A fork of our stacker is a channel 180 mm wide and 60 high. Each flank is 18 mm thick in all, a 6 mm flange with a 12 mm bar inside, and ends square at the back of the carriage's front plate. Behind that plate a heel bar, 40 mm deep, lies level with the fork's top and above it.

We need the piece that takes the thrust of one flank up into the heel bar: about 18 kN pushing backward, its line 58 mm below the bar. The fork's top runs back between the two pieces, so neither may reach inside the bars, which are 144 apart.

On one flank a sensor lead of 4 mm arrives in a tube of 6 mm bore. Its axis is 11.9 mm from the fork's top and from its outer side, and the lead must pass straight through. Four per truck, 800 a year.

The thrust bends this piece about its seam under the heel bar: 18 kN x 58 mm = 1.04 kN m. A solid block as deep as the heel bar is the simplest answer, sawn from S355 flat bar and welded on. The seam under the heel bar is bevelled and welded through, since the stresses below count the whole section; the bevel isn't drawn.

Its width is the free choice. As wide as the flank, 18 mm, it would work at 218 MPa, right at a weld. At 33 mm the modulus is 33 x 40²/6 = 8,800 mm³ and the stress 119 MPa. The extra 15 mm stands outside the fork, where it also leaves a ledge for the weld. The height is the fork's 60 mm.

A 6 mm hole runs through in line with the tube, 10.4 mm off the block's middle. Every block has it, though only one flank of each fork uses it, so there is a single part to stock.

CAD program (CadQuery, mm):

```python
"""Heel block. Carries a fork's flange and bar up into the heel bar. Its hole lies in line with the sensor lead's tube. Origin in the block's middle, z up, +x toward the fork's middle."""

import math
import cadquery as cq

FORK_W = 180
FORK_H = 60
FORK_T = 6
FORK_R = 8
FORK_X = 190
FORK_BAR_T = 12
CONDUIT_D = 10
CONDUIT_WALL = 2
HEEL_T = 40
HEEL_BLOCK_W = 33
FORK_INSIDE = FORK_W / 2 - FORK_T - FORK_BAR_T
CONDUIT_NEST = FORK_T + FORK_R - (FORK_R - CONDUIT_D / 2) * math.cos(math.radians(45))  # from the fork's top and flank
CONDUIT_X = FORK_X - FORK_W / 2 + CONDUIT_NEST

result = (
    cq.Workplane("XY")
    .box(HEEL_BLOCK_W, HEEL_T, FORK_H)
    .copyWorkplane(cq.Workplane("XZ", origin=(0, -HEEL_T / 2, 0)))
    .moveTo(CONDUIT_X - FORK_X + FORK_INSIDE + HEEL_BLOCK_W / 2, FORK_H / 2 - CONDUIT_NEST)
    .hole(CONDUIT_D - 2 * CONDUIT_WALL)
)
```
